Pneumatic swing clamps hold housings on a fixture plate, and each needs a base. Positions are from the cylinder's axis; minus is toward the housing.

- Cylinder: 34 mm square, four M5 threads in its underside on a 24 mm square.
- Fixture plate: M5 threads on the centre line at -26, +42 and +66 mm.
- Air fittings stand out to +33 mm.
- The clamp pulls with up to 120 N, and its pads press at -85 mm on average.
- The clamp can be set at least 1.5 mm either way along that line.
- Room: -39 to +88 mm along the line, 47 mm to each side.
- Quantity: 240 a year.

The pads' reaction tries to lift the side next to the housing, so the base is screwed down on both sides of the cylinder. About its outer edge the moment is 120 x 165 = 19.8 N m, and if the three screws share it by their distance from that edge, the one at -26 takes about 163 N. With the outer screws alone, 120 x 127 = 15 N m would bend the plate at its slot to about 106 MPa and let the cylinder tip.

A flat plate of 6061-T6, 116 x 40 x 5 mm, is enough. The cylinder's four screws enter from below, and 5 mm buries their 2.85 mm countersinks, so the base lies flat. The three fixing holes are slots 9.5 mm long, which give 2 mm of shift either way. The outer two lie beyond the air fittings, where a key can reach them.

The outline and slots are laser cut, then the plate is countersunk, tumbled and anodised.

The part in build123d (millimetres):

```python
"""Clamp base. Screwed down on both sides of the cylinder."""

from collections import namedtuple
from itertools import groupby
from build123d import *

UP = (0, 0, 1)
BOTH = (-1, 1)
CLEARANCE = {3: 3.4, 4: 4.5, 5: 5.5, 6: 6.6, 8: 9}
COUNTERSINK = 2.24  # ISO 10642: head over thread
CYLINDER_HOLES = 24
CLAMP_BASE_ENDS, CLAMP_BASE_W, CLAMP_BASE_T, CLAMP_BASE_SCREWS, CLAMP_BASE_SLOT = (-36, 80), 40, 5, (-26, 42, 66), 9.5
Bore = namedtuple("Bore", "at way d depth thread blind head sunk cone reamed", defaults=(0, False, 0, 0, 0, False))  # thread: its pitch


def drilled(d, depth, way, points, **more):
    """Holes that start at the points and run the given way."""
    return [Bore(tuple(p), way, d, depth, **more) for p in points]


def countersunk(m, depth, way, points):
    return drilled(CLEARANCE[m], depth, way, points, cone=COUNTERSINK * m)


def grid(along, across, z, x=0, y=0):
    """The corners of a rectangle; two points if one side is 0."""
    return sorted({(x + i * along / 2, y + j * across / 2, z) for i in BOTH for j in BOTH})


def mouth(hole):
    return Plane(hole.at, z_dir=-Vector(hole.way)).location


def drill(table):
    """Cuts a table of holes into the part being built."""
    for _, alike in groupby((h for group in table.values() for h in group), key=lambda h: h[1:]):
        alike = list(alike)
        h = alike[0]
        below = dict(align=(Align.CENTER, Align.CENTER, Align.MAX), mode=Mode.SUBTRACT)
        with Locations(*map(mouth, alike)):
            Cylinder(h.d / 2, h.depth, **below)
            if h.thread and h.blind:
                Cylinder((h.d - h.thread) / 2, h.depth + 2 * h.thread, **below)
            if h.sunk:
                Cylinder(h.head / 2, h.sunk, **below)
            if h.cone:
                Cone(h.d / 2, h.cone / 2, (h.cone - h.d) / 2, **below)


def span(size, middle=0):
    return middle - size / 2, middle + size / 2


def patch(x, y, mode=Mode.ADD):
    """A rectangle between two values on each axis of a sketch."""
    with Locations((sum(x) / 2, sum(y) / 2)):
        Rectangle(abs(x[1] - x[0]), abs(y[1] - y[0]), mode=mode)


CLAMP_BASE_HOLES = {"cylinder": countersunk(5, CLAMP_BASE_T, UP, grid(CYLINDER_HOLES, CYLINDER_HOLES, 0))}

with BuildPart() as base:
    with BuildSketch() as outline:
        patch(CLAMP_BASE_ENDS, span(CLAMP_BASE_W))
        fillet(outline.vertices(), 3)
        with Locations(*[(x, 0) for x in CLAMP_BASE_SCREWS]):
            SlotOverall(CLAMP_BASE_SLOT, CLEARANCE[5], mode=Mode.SUBTRACT)
    extrude(amount=CLAMP_BASE_T)
    drill(CLAMP_BASE_HOLES)

result = base.part
```
